The driven axle of a small running toy joins a leg on each flank and two gears. Distances are from its middle, along the axle.
- Plastic chassis bosses, 4.0 mm (left) and 3.6 mm (right) across, end at 10.7 mm. Their running holes will be sized to suit the axle, with 0.1 mm of play.
- On each side a plastic gear sits from 10.9 to 12.85 mm, and the leg's hub from there to 21 mm. Neither may turn or creep on the axle.
- Feet touch the floor at 23.8 mm. A hand on the toy can put up to 25 N on each.
- A jammed leg sees 5.2 mN m. Normal running is 360 rpm, both ways, dry and indoors.
- Quantity: 500,000 a year.

The feet overhang their bearings by 13.1 mm, so bending sizes this rod. At 1.5 mm its section modulus is 0.33 mm³, and 25 N gives 990 MPa. That is at the limit of hardened 23MnB4, and other legs bring no relief, since 25 N is what one foot bears. Hardened and tempered to 10.9 strength, as it must be ordered (the model doesn't specify this yet), the steel yields at 940 MPa, so the rod's skin is overloaded by 5% and a trace of bend may stay. I accept that because the whole section gives way only at 940 × 1.5³/6 = 530 N mm, against 25 × 13.1 = 330 N mm. A 2 mm rod would cut the stress to less than half, but would leave only 0.75 mm of plastic round the hole in the slimmer boss; 1.5 mm leaves 1.0 mm.

It is cropped from heading wire, 40 mm long, which leaves 1 mm of each leg's hub as a floor beyond its end. Both ends are chamfered by 0.2 mm to enter the bores.

Cross knurls under the gears and legs carry the torque; a plain rod would rely on a press fit that slackens as the plastic creeps. They run from 10.9 to 19.8 mm on each side, with crests 0.04 mm above the shank: at 1.58 mm across, they still pass through the 1.6 mm running holes. Ten crests stand round the rod, in lines along it, so that they groove the bore of a gear pushed over them and don't ream it. Each line has 1.5 mm of crest in a gear, so a jam presses on the plastic with 5.2/0.77/(10 × 0.04 × 1.5) = 11 MPa, which it bears easily. Close-set V grooves would sink about as deep as their crests rise, and at 10.9 mm would leave a 1.42 mm core at 1,150 MPa. These crests stand apart and need little metal: rolled before hardening, they lower the skin between them by less than 0.005 mm. Two ring grooves at each end, 1.3 mm across and 0.3 mm wide, let the hub's plastic close in and resist creep. They lie inside the hub, away from the highest bending at the boss.

CAD program (build123d, mm):

```python
"""Middle axle."""

from build123d import *

SIDES = (1, -1)  # left, right
LEAD_IN = 0.2
MIDDLE_LEG_X = 18
BORE_END = 2
AXLE_D = 1.5
BARB_GROOVE_D, BARB_GROOVE_W, BARB_GROOVES = 1.3, 0.3, (0.9, 1.7)  # from each end; the hub closes into them behind the knurl's crests
KNURL_X, KNURL_H, KNURL_CRESTS = 10.9, 0.04, 10  # where the knurl begins, its height above the shank, and its crests round the axle
KNURL_ROWS, KNURL_PITCH, KNURL_L = 13, 0.7, 0.5  # rows along the axle, their pitch, and the length of a crest
KNURL_BAR = 0.2  # each crest is the edge of a square bar sunk into the shank
leg_x = MIDDLE_LEG_X

end = leg_x + BORE_END
with BuildPart() as rod:
    Cylinder(AXLE_D / 2, 2 * end)
    chamfer(rod.edges().filter_by(GeomType.CIRCLE), LEAD_IN)
    with Locations(*[(0, 0, side * (KNURL_X + KNURL_L / 2 + KNURL_PITCH * k)) for side in SIDES for k in range(KNURL_ROWS)]):  # cross knurls under the gears and legs
        with PolarLocations(AXLE_D / 2 + KNURL_H - KNURL_BAR / 2 ** 0.5, KNURL_CRESTS, start_angle=90):
            Box(KNURL_BAR, KNURL_BAR, KNURL_L, rotation=(0, 0, 45))
    with BuildSketch(Plane.XZ):
        with Locations(*[(AXLE_D / 2, side * (end - at)) for side in SIDES for at in BARB_GROOVES]):
            Rectangle(AXLE_D - BARB_GROOVE_D, BARB_GROOVE_W)
    revolve(axis=Axis.Z, mode=Mode.SUBTRACT)

result = rod.part
```
